A wafer stage in a vacuum coater is heated from below, and this part keeps the heater's sideways radiation off the chamber's wall. Measured down from the top of the turning platen (Ø140, 6 mm thick, up to 500 °C), the heater, Ø130 and up to 700 °C, lies at 9 to 14 mm, and a fixed 304 stainless tray of Ø146, which carries the part, at 48 to 50 mm. Tweezers reach the wafer through a notch that leaves the platen's edge 1.5 mm deep and must not be blocked; the part bears only its own weight, in vacuum with argon and some oxygen, and 40 are wanted yearly.

If black, the heater's edge alone would send 0.00204 m² x 50.8 kW/m² = 104 W toward the wall. A plain ring round the stage catches that. It is a strip of 304 stainless, 1 mm thick, rolled, welded into a ring of Ø146 inside and electropolished. It fits round the tray's edge and is welded there, so it needs no feet or screws.

The ring is 48 mm high. It starts level with the tray's underside and ends 2 mm below the platen's top. So it overlaps the platen's edge by 4 mm and closes the level view from the heater to the wall. It still ends 0.5 mm below the tweezers' notch.

The turning platen has 3 mm of room all round. Heated by 480 K, its radius grows by about 70 x 0.000016 x 480 = 0.5 mm, so the two don't touch.

The model, in OpenSCAD:

```openscad
// Heater skirt. z = 0 is its lower end, level with the tray's underside and 50 below the platen's top; z points up.

$fn = 180;

TRAY_D = 146;
SKIRT_T = 1;
SKIRT_H = 48;

eps = 0.01;

difference() {
    cylinder(d = TRAY_D + 2 * SKIRT_T, h = SKIRT_H);
    translate([0, 0, -eps])
        cylinder(d = TRAY_D, h = SKIRT_H + 2 * eps);
}
```
